A shaded-pole motor takes 70 W and gives 18 W at its shaft, so 52 W of heat must go into air that may warm by 15 K. This part sits on the motor's upper shaft end, turns with it at 3,300 rpm, anticlockwise seen from above, and blows down over the windings. The shaft is 5.98 mm in diameter, with a flat 2.5 mm from its axis over the last 7 mm and an M3 thread in its end. Counting up from the start of that flat, the motor's bearing housing ends at −1.5 mm and a fixed guard begins at 12 mm; between the two, nothing else comes within 33 mm of the axis. The air is warm and dry. Build quantity is 2,000 a year.

52 W at 15 K needs 52 / (1.2 × 1,005 × 15) = 2.9 L/s. Six blades between a 24 mm hub and a 58 mm rim leave a ring of 1,900 mm². At mid-blade their pitch would move the air at 3.3 m/s, or 6.2 L/s; half of that, a fair allowance for slip and resistance, is 3.1 L/s. The margin is small, so the motor's temperature needs a test.

Glass-filled nylon is stiff in warm air, and injection moulding makes blades, hub and rim in one shot. Seen from above, the blades don't overlap, so the mould opens straight along the axis without slides. Rim, hub wall and blades are 1.1 to 1.6 mm thick, to cool evenly.

The blades flatten from about 37° at the hub to 20° at the rim, where they move faster. At 10 mm high the fan stays 2 mm below the guard. A D-shaped bore drives it, in a boss 7 mm high like the shaft's flat, and a screw with a washer holds it down.

The part in CadQuery (millimetres):

```python
"""Motor fan."""

import math

import cadquery as cq

HUB_H = 7
SHAFT_BORE = 6
SHAFT_FLAT = 2.5
MOTOR_FAN_R = 29
MOTOR_FAN_HUB = 12
MOTOR_FAN_H = 10
MOTOR_FAN_WALL = 1.6
BLADES = 6


def d_bore(d, flat):
    x = math.sqrt((d / 2) ** 2 - flat**2)
    return cq.Workplane("XY").moveTo(-x, flat).threePointArc((0, -d / 2), (x, flat)).close()


def revolved(*points):
    """A profile of (radius, height) points, turned about Z."""
    return cq.Workplane("XZ").polyline(points).close().revolve(360, (0, 0, 0), (0, 1, 0))


def drafted_ring(r):
    return revolved(
        (r - MOTOR_FAN_WALL, 0),
        (r, 0),
        (r - 0.2, MOTOR_FAN_H),
        (r - MOTOR_FAN_WALL + 0.2, MOTOR_FAN_H),
    )


def fan_blades(under=False):
    """The motor fan's pitched blades, or the room under them."""
    low, high, t = 0.5, MOTOR_FAN_H - 0.5, MOTOR_FAN_WALL
    heights = (-1, -1, high - t / 2, low + t / 2) if under else (low, high - t, high, low + t)

    def section(w):
        return list(zip((-w, w, w, -w), heights))

    r = MOTOR_FAN_HUB - 2
    blade = (
        cq.Workplane("YZ", origin=(r, 0, 0))
        .polyline(section(4.2)).close()
        .workplane(offset=MOTOR_FAN_R - r)
        .polyline(section(11)).close()
        .loft(ruled=True)
    )

    middle = (MOTOR_FAN_HUB + MOTOR_FAN_R - t) / 2
    half = (MOTOR_FAN_R - MOTOR_FAN_HUB - 0.7 * under) / 2
    draft = MOTOR_FAN_H / math.tan(math.radians(89))
    blade = blade.intersect(
        revolved(
            (middle - half, 0),
            (middle + half, 0),
            (middle + half - draft, MOTOR_FAN_H),
            (middle - half + draft, MOTOR_FAN_H),
        )
    )
    return (
        cq.Workplane("XY")
        .polarArray(0, 0, 360, BLADES)
        .eachpoint(lambda place: blade.val().moved(place))
    )


fan = (
    drafted_ring(MOTOR_FAN_R)
    .union(drafted_ring(MOTOR_FAN_HUB))
    .union(cq.Workplane("XY").circle(MOTOR_FAN_HUB - 1).extrude(MOTOR_FAN_WALL))
    .union(revolved((0, 0), (4.8, 0), (4.7, HUB_H), (0, HUB_H)))
    .cut(fan_blades(under=True))  # hub and rim are drafted the other way there
    .union(fan_blades())
    .cut(d_bore(SHAFT_BORE + 0.05, SHAFT_FLAT + 0.03).extrude(HUB_H))
)

result = fan
```
